The lid of a pool cleaner turns on two of these arms, about a hidden axis under the fixed deck in front of it. From that axis: the deck's rear edge passes at 25 mm; behind and below, a fixed rim starts 42 mm back and 15.5 mm down. The lid's seat faces down, 2 mm below the axis, with two pilot holes for 2.9 mm screws 45 mm back and 14 mm apart. The bearing is a fork, its cheeks 4.6 mm apart and 3.6 mm thick, with slots 5.3 mm wide. The lid opens by 105 degrees, until the arm meets a rib 16.5 mm behind the axis, whose lower edge is 2.5 mm above it. A push of 37 N on the open lid, 258 mm from the axis, is shared by two arms. Wet use; 60,000 a year.

An arm that swings out past the deck's edge must keep clear of it at every angle. An arc centred on the hinge does so, since it always passes through the same place. I put it between radii of 31 and 42 mm: 6 mm clear of the deck, and inside the rim.

A spoke joins the arc's lower end to the hinge. It lies 105 degrees below the seat's level, so it comes up level against the rib just as the lid is fully open.

There the arm carries 37 x 258 / 2 = 4,770 N mm. Its section of 4 x 11 mm has a modulus of 81 mm³, which gives 59 MPa. That rules out plain ABS, so I use PBT with 30 % glass, which also takes up little water.

Trunnions of 5 mm are moulded on both sides for the fork. The foot is 3.5 mm thick, with a gusset below. The mould parts on the arm's middle plane, with one slide for the foot.

The part in build123d (millimetres):

```python
"""Hinge arm. A goose neck; its z is the hinge axis and its y points up."""

import math
from build123d import *

SIDES = (1, -1)
DRAFT, SEAT_DRAFT = 1, 0.55  # degrees on ribs, bosses and walls, and in holes and seats
SMALL = (2.9, 2.3, 3.2, 6.2)
HINGE_Y = -64
HINGE_Z = 225.5
ARM_W = 4
ARM_R = (31, 42)
TRUNNION_D = 5
LID_OPEN = 105
ARM_SEAT, ARM_FOOT, ARM_SCREW_X, ARM_SCREW_Y = 223.5, 3.5, 7, -19


def slope(degrees):
    return math.tan(math.radians(degrees))


def polar(r, degrees):
    return r * math.cos(math.radians(degrees)), r * math.sin(math.radians(degrees))


def rect(u0, u1, v0, v1, r=0):
    return [(u0, v0, r), (u1, v0, r), (u1, v1, r), (u0, v1, r)]


def outline(corners, inset=0):
    """A closed wire through corners (u, v) or (u, v, radius), moved inward by inset."""
    points = [Vector(c[0], c[1]) for c in corners]
    hand = math.copysign(1, sum(a.cross(b).Z for a, b in zip(points, points[1:] + points[:1])))
    turns = []
    for k, corner in enumerate(corners):
        come, go = (points[k] - points[k - 1]).normalized(), (points[(k + 1) % len(points)] - points[k]).normalized()
        tip = points[k] + Vector(-come.Y - go.Y, come.X + go.X) * (hand * inset / (1 + come.dot(go)))
        r = max(corner[2] - math.copysign(1, come.cross(go).Z) * hand * inset, 0.3) if len(corner) > 2 and corner[2] else 0
        reach = r * math.tan(math.acos(min(come.dot(go), 1)) / 2)
        turns.append((tip - come * reach, come, tip + go * reach))
    edges = []
    for (start, way, end), following in zip(turns, turns[1:] + turns[:1]):
        if start != end:
            edges.append(Edge.make_tangent_arc(start, way, end))
        if end != following[0]:
            edges.append(Edge.make_line(end, following[0]))
    return Wire(edges)


def pad(corners, a, b, plane=Plane.XY, draft=DRAFT, inset=0):
    """An extrusion from level a to level b of the plane, which narrows by its draft as it goes."""
    start = plane.offset(a) * outline(corners, inset)
    if not draft:
        return Solid.extrude(Face(start), plane.z_dir * (b - a))
    return Solid.make_loft([start, plane.offset(b) * outline(corners, inset + abs(b - a) * slope(draft))], ruled=True)


def post(u, v, d, a, b, plane=Plane.XY, draft=DRAFT):
    """A round pad, d across at level a."""
    base = Plane(plane.from_local_coords((u, v, a)), x_dir=plane.x_dir, z_dir=plane.z_dir * math.copysign(1, b - a))
    return Solid.make_cone(d / 2, d / 2 - abs(b - a) * slope(draft), abs(b - a), base) if draft else Solid.make_cylinder(d / 2, abs(b - a), base)


def pin(u, v, d, a, b, plane=Plane.XY):
    return post(u, v, d, a, b, plane, 0)


FRONT = Plane(origin=(0, 0, 0), x_dir=(0, 0, 1), z_dir=(0, 1, 0))  # u is z, v is x, levels are y

seat, screw, half, depth = ARM_SEAT - HINGE_Z, ARM_SCREW_Y - HINGE_Y, TRUNNION_D / 2, ARM_R[1] - ARM_R[0]
with BuildPart() as arm:
    with BuildSketch():
        Circle(ARM_R[1])
        Circle(ARM_R[0], mode=Mode.SUBTRACT)
        Polygon((0, 0), polar(2 * ARM_R[1], -LID_OPEN), (ARM_R[1] * 2, -2 * ARM_R[1]), (ARM_R[1] * 2, seat), (10, seat), align=None, mode=Mode.INTERSECT)
        Polygon((0, half), (0, -half - 1.8), (ARM_R[0] / 2, half - depth), (ARM_R[1] - 5, half - depth), (ARM_R[1] - 0.2, -half), (ARM_R[1] - 0.2, half), rotation=-LID_OPEN, align=None)  # the spoke, which meets the stop
        Polygon(polar(ARM_R[1] - 1, -25), (screw + 4, seat - 6), (screw + 4, seat), (ARM_R[1] - 4, seat), align=None)  # gusset under the foot
        Circle(half + 2)
    extrude(amount=ARM_W / 2, both=True)
    add([post(0, 0, TRUNNION_D, s * ARM_W / 2, s * (ARM_W / 2 + 4.5), draft=0.5) for s in SIDES])
    add([pad(rect(ARM_R[0], screw + 4.5, seat - ARM_FOOT - 0.07, seat + 1), 0, s * (ARM_SCREW_X + 4.5), draft=SEAT_DRAFT) for s in SIDES])
    add(pad(rect(ARM_R[0] - 1, screw + 6, seat, seat + 2), -15, 15, draft=0), mode=Mode.SUBTRACT)
    add([pin(s * ARM_SCREW_X, screw, SMALL[2], seat - ARM_FOOT - 1, seat + 1, FRONT) for s in SIDES] + [post(0, 0, 2.2, s * (ARM_W / 2 + 4.5), 0) for s in SIDES], mode=Mode.SUBTRACT)

result = arm.part
```
